- A small housing for two hand controls at the front corner of a printer: a rotary power switch and a start button.
- It fills the step between a deck and a side housing that stands 68 mm higher. Both are painted steel sheet. Its top is level with the housing.
- Datum: the machine's front end, the housing's wall and the deck's top.
- Both controls fit 22.3 mm holes in the top, 26 mm out from the wall: the button 49 mm and the switch 109 mm back from the front end.
- The switch has a key 3 mm wide that points away from the front end and reaches 12.7 mm from its axis.
- Switch bodies reach 45 mm below the top. Their wires leave through an opening in the deck, from 12.5 to 142.5 mm back from the front end.
- More than 27 mm out from the wall, the deck ends 152 mm back from the front end, at the bed's well. The glass in the well ends 155 mm back from the front end and 30 mm out from the wall. Its top is 2 mm above the deck.
- Hand force: 50 N on either control.
- 200 a year.

The wall and the deck already close two sides, so this piece only needs a top, a face toward the bed and two ends. I fold it from one blank of 1.5 mm DC01, open at the bottom and at the back, and weld it in place before the base is coated. That leaves no screws in sight.

It is 148 mm long, 57 mm deep and 68 mm high. The depth puts 31 mm between the controls' axes and the bed-side face, room for the switch's contact carrier. The 45 mm switch body ends 23 mm above the deck.

The bed sets the length. At 155 mm the rear end would touch the edge of the bed's glass, with no gap for paint, the glass's tolerance or its growth when hot, and it would hang 3 mm past the deck's edge. A length of 148 mm leaves 7 mm to the glass, stands the rear end on the deck and still covers the opening.

A notch in the rim of the switch's hole, 3.3 mm wide and 1.85 mm deep, reaches 13 mm from the axis and takes the key, so the switch can't turn with its handle. The folded corners have gaps of 0.2 mm, and reliefs of 3 mm where the bends meet. The piece is small enough to tumble, which takes the burr off edges that hands touch.

The model, in FreeCAD:

```python
"""Console. It lies on its bed-side face, with the origin in the middle of that face:
x points away from the machine's front end, y up, z toward the housing's wall.
The controls' places count from the machine's rear end and its middle; CONSOLE_PLACE converts them."""

import FreeCAD as App
import Part
from FreeCAD import Vector

BASE_L, BASE_W = 1330, 1380
DECK_Z = 198
HOUSING_Z = 266
HOUSING_W = 175
SKIN = 1.5
OUTER_Y = BASE_W / 2
INNER_Y = OUTER_Y - HOUSING_W
CONSOLE_L, CONSOLE_W = 148, 57  # the rear end stands on the deck, 7 short of the bed's glass
SELECTOR_AT, BUTTON_AT = (1221, 489), (1281, 489)
UP = Vector(0, 0, 1)
REAR = Vector(-1, 0, 0)
FAR = Vector(0, 1, 0)


def block(x0, x1, y0, y1, z0, z1):
    corner = Vector(min(x0, x1), min(y0, y1), min(z0, z1))
    return Part.makeBox(abs(x1 - x0), abs(y1 - y0), abs(z1 - z0), corner)


def folded(outer, inner, t, at_bend):
    """Bent sheet between two blocks, bent along the floor edges whose centres at_bend accepts; inside radius t."""
    def rounded(solid, r):
        return solid.makeFillet(r, [e for e in solid.Edges if e.CenterOfMass.z < t + 0.01 and at_bend(e.CenterOfMass)])

    return rounded(outer, 2 * t).cut(rounded(inner, t))


def pan(length, width, depth, t):
    """A folded box with its floor on z = 0 and no wall at -y, corner gaps of 0.2 and reliefs of 2 t where the bends meet."""
    x, y = length / 2, width / 2
    ends = folded(
        block(-x, x, -y, y - 2 * t, 0, depth),
        block(t - x, x - t, -y, y - 2 * t, t, depth),
        t, lambda c: abs(c.x) > x / 2)
    back = folded(
        block(2 * t - x, x - 2 * t, -y, y, 0, depth),
        block(2 * t - x, x - 2 * t, -y, y - t, t, depth),
        t, lambda c: c.y > y / 2)
    walls = [block(side * x, side * (x - t), -y, y - t - 0.2, 2 * t, depth) for side in (-1, 1)]
    walls.append(block(t / 2 - x, x - t / 2, y, y - t, 2 * t, depth))
    return ends.multiFuse([back, *walls]).removeSplitter()


CONSOLE_PLACE = App.Placement(
    Vector(BASE_L - CONSOLE_L / 2, INNER_Y - CONSOLE_W, (DECK_Z + HOUSING_Z) / 2),
    App.Rotation(REAR, UP, FAR, "ZXY"))

console = pan(CONSOLE_L, HOUSING_Z - DECK_Z, CONSOLE_W, SKIN)

for x, y in (SELECTOR_AT, BUTTON_AT):
    place = CONSOLE_PLACE.inverse().multVec(Vector(x, y, HOUSING_Z))
    console = console.cut(Part.makeCylinder(22.3 / 2, SKIN, place, -FAR))  # IEC 60947-5-1, 22 mm

place = CONSOLE_PLACE.inverse().multVec(Vector(SELECTOR_AT[0] - 11, SELECTOR_AT[1], HOUSING_Z))
notch = Part.makeBox(4, SKIN, 3.3, place - Vector(4 / 2, SKIN, 3.3 / 2))  # its key notch
notch = notch.makeFillet(0.3, [e for e in notch.Edges if abs(e.Length - SKIN) < 1e-6])
console = console.cut(notch)

result = console
Part.show(result)
```
